When our vacuum interrupter breaks 25 kA, the arc throws metal vapour outward. If that settles on the glass, the bottle no longer insulates. Design the shield that catches it.

All heights are from the plane in which the contacts meet, on the bottle's axis.

- Contacts: 62 mm diameter. The upper one rises 11 mm to open.
- Glass: 102 mm bore.
- A metal ring at mid-height, 4 mm thick, has an 89 mm bore through which the shield is inserted. Six clips on it bear on a cylinder of 88 mm, from 2 to 16 mm height.
- End shields: rims of 79 mm diameter at ±78 mm, at the potential of their contacts.
- A moving cup of 60 mm diameter rises from 41 mm and must pass freely.

The shield floats electrically; the open gap is tested with 42 kV. It is furnace-brazed into high vacuum. Tools must stay cheap. 1,500 a year.

The shield has to surround the arc, take its heat and give off no gas. I use oxygen-free copper, spun from 1.5 mm sheet with an anneal between stages. At 1,500 a year a split mandrel is enough, and it comes out through the far mouth.

The body is 88 mm outside, which suits the clips and passes the ring with 0.5 mm all round. Its 85 mm bore leaves 11.5 mm to the contacts, slightly more than their own open gap of 11.

It is 128 mm long, symmetrical about the contact plane. Each end turns inward to a 75 mm mouth, which narrows the vapour's way to the glass. The mouth still clears the moving cup by 7.5 mm. The ends stop at ±64 mm, 14 mm short of the end shields' rims.

The outside corners there are rounded to 4 mm, because a sharp corner would concentrate the field toward those rims. So would square edges at the mouths, which face the rims at 14 mm and the moving cup, at its contact's potential, at only 7.5 mm. Both edges of each mouth are therefore rounded to 0.7 mm, nearly half the sheet's thickness, and polished. Corner and edge share a turned-in end 5 mm wide: a 4.5 mm corner would leave the edge only 0.5 mm. Near each end the body steps down to 85 mm outside.

CAD program (FreeCAD, mm):

```python
"""Main shield."""

import FreeCAD as App
import Part
from FreeCAD import Vector

SHIELD_R, SHIELD_NECK_R, SHIELD_MOUTH_R, SHIELD_END, SHIELD_STEP, SHIELD_CORNER, SHIELD_T = 44, 42.5, 37.5, 64, (50, 54), 2.5, 1.5
SHIELD_EDGE = 0.7  # rounds both edges of each mouth, which are then polished


def half_section(corners):
    """Corners (r, z) of a round piece; a third number rounds that square corner."""
    points = [Vector(corner[0], 0, corner[1]) for corner in corners]
    edges, ends = [], []
    for i, corner in enumerate(corners):
        point = points[i]
        if len(corner) == 3:
            radius = corner[2]
            back = (points[i - 1] - point).normalize()
            ahead = (points[(i + 1) % len(points)] - point).normalize()
            start, end = point + back * radius, point + ahead * radius
            centre = point + (back + ahead) * radius
            middle = centre - (back + ahead).normalize() * radius
            ends.append((start, end, Part.Arc(start, middle, end).toShape()))
        else:
            ends.append((point, point, None))
    for i, (start, end, arc) in enumerate(ends):
        edges.append(Part.LineSegment(ends[i - 1][1], start).toShape())
        if arc:
            edges.append(arc)
    return Part.Face(Part.Wire(edges))


r, neck, t, (low, high) = SHIELD_R, SHIELD_NECK_R, SHIELD_T, SHIELD_STEP
outside = [(r, low + 0.3), (neck, high + 0.3), (neck, SHIELD_END, SHIELD_CORNER + t), (SHIELD_MOUTH_R, SHIELD_END, SHIELD_EDGE)]
half = [*outside, (SHIELD_MOUTH_R, SHIELD_END - t, SHIELD_EDGE), (neck - t, SHIELD_END - t, SHIELD_CORNER), (neck - t, high), (r - t, low)]
section = half_section(half + [(x, -z, *corner) for x, z, *corner in reversed(half)])
shield = section.revolve(Vector(0, 0, 0), Vector(0, 0, 1), 360)

result = shield
Part.show(result)
```
